- Draws heat from a drone's motor controller board down to the outside air. 22 W in bursts of a minute or two.
- Datum: centre of the floor plate's top face, z up, mm.
- The floor is 3 thick. A second plate lies from z = -13 to -10. Both have an 18 x 26 opening with R5 corners at the centre, and nothing may hang below the second plate.
- Heat sources: two rows of transistors under the board, centred on x = ±22.5, each 6 x 45, facing down at z = 2.4. Soft pads 1.5 thick bridge the gap and want a squeeze of a fifth.
- Keep clear: M3 nuts at (±15.25, ±15.25), 6.4 over corners, and solder joints at (±9.5, 22.5).
- It must not work loose in vibration. Propeller wash passes below.
- Yearly need: 400.

Heat has to travel sideways from two rows to one opening, then down. One piece of 6061-T6 does both without a joint. It is milled, tumbled and anodised black.

A squeezed pad is 1.2 mm thick, so the wings under the transistors are 2.4 - 1.2 = 1.2 mm thick. Each wing is 6 x 45 mm, the size of its row. Between them the waist is 23 mm wide, which passes the nuts and solder joints. Its corners are rounded to R3.7 and widen the heat's path into the wings.

The boss is 17.4 x 23 mm and goes through the opening with 0.3 mm at each side and 1.5 mm at each end. It ends flush with the lower plate, 13 mm down. Five 3 mm slots, 10 mm deep, leave six fins. The flat underside of waist and wings is the bonding face, so no screws take room from the heat's path.

The part in build123d (millimetres):

```python
"""Controller sink."""

from build123d import *

ARM_T = 7
PAD_H = 8
PLATE_T = 3
ARM_Z = PAD_H
BELLY_Z, MAIN_Z = ARM_Z - PLATE_T, ARM_Z + ARM_T
BAY_Z = MAIN_Z + PLATE_T
PLAY = 0.3
HATCH_W = 18
GROMMET_SHORT = 1
NUT_T = 2.4
ESC_Z = BAY_Z + NUT_T + GROMMET_SHORT
FET_X = 22.5
FET_H = 1
FIN_T = 1.2
FIN_GAP = 3
FET_PAD_W, FET_PAD_L, FET_PAD_T, ESC_SINK_WAIST, ESC_SINK_R, ESC_FIN_SLOTS = 6, 45, 1.5, 23, 3.7, 5
ESC_SINK_T, ESC_SINK_DROP, ESC_FIN_H = ESC_Z - FET_H - 0.8 * FET_PAD_T - BAY_Z, BAY_Z - BELLY_Z, MAIN_Z - BELLY_Z


def controller_sink_plan():
    """A wing under each row of MOSFETs; the waist stays clear of the stack's nuts and the supply leads' joints."""
    with BuildSketch() as s:
        Rectangle(2 * FET_X, ESC_SINK_WAIST)
        with GridLocations(2 * FET_X, 0, 2, 1):
            RectangleRounded(FET_PAD_W, FET_PAD_L, 1)
        fillet([v for v in s.vertices() if abs(abs(v.Y) - ESC_SINK_WAIST / 2) < 0.01 and abs(v.X) < FET_X], ESC_SINK_R)
    return s.sketch


def controller_sink_boss():
    with BuildSketch() as s:
        RectangleRounded(HATCH_W - 2 * PLAY, ESC_SINK_WAIST, ESC_SINK_R)
    return s.sketch


with BuildPart() as sink:
    extrude(controller_sink_plan(), amount=ESC_SINK_T)
    extrude(controller_sink_boss(), amount=-ESC_SINK_DROP)
    with BuildSketch(Plane.XY.offset(-ESC_SINK_DROP)):
        with GridLocations(0, FIN_T + FIN_GAP, 1, ESC_FIN_SLOTS):
            Rectangle(HATCH_W, FIN_GAP)
    extrude(amount=ESC_FIN_H, mode=Mode.SUBTRACT)

result = sink.part
```
